An equipment cage of 30 kg stands on a vehicle's flat steel deck and is lifted off for service. Four of these pieces, with two others at the corners, hold it down. Each joins the inner face of the cage's bottom tube, 15 mm square steel that lies on the deck, to an M6 thread in the frame under the deck, 50 mm inward of that face. Bumps of 3 g pull each foot up or press it down with 150 N. The vehicle is used outdoors in dry weather. 800 are needed a year.

A flat tongue on the deck is enough. It is welded to the tube along its 36 mm wide end and held by one button-head screw, so the cage comes off without touching the deck's own fastening.

The upward pull bends it about the screw: 150 N x 50 mm = 7.5 N m. At 3 mm thick, with the 6.6 mm hole taken off, that is 7,500 / (29.4 x 3² / 6) = 170 MPa, below the 235 MPa of S235. With 2 mm it would be 380 MPa and the foot would stay bent.

The tongue runs 14 mm past the hole, so that its end bears on the deck when the cage pulls. The two free corners are rounded to 6 mm, because hands and cables pass there. It is laser-cut.

The model, in CadQuery:

```python
"""Cage foot. From the inner face of the cage's side."""

import cadquery as cq

CLEAR = {3: 3.4, 4: 4.5, 5: 5.5, 6: 6.6, 8: 9, 10: 10.5, 16: 17}
DECK_HALF = 250
RAIL_X = 185
CAGE = 15
CAGE_IN = DECK_HALF - CAGE
FOOT_T = 3
FOOT_W = 36

reach = CAGE_IN - RAIL_X

result = (
    cq.Workplane("XY")
    .box(FOOT_W, reach + 14, FOOT_T, centered=(True, False, False))
    .edges("|Z and >Y")
    .fillet(6)
    .faces(">Z")
    .workplane(origin=(0, reach, 0))
    .hole(CLEAR[6])
)
```
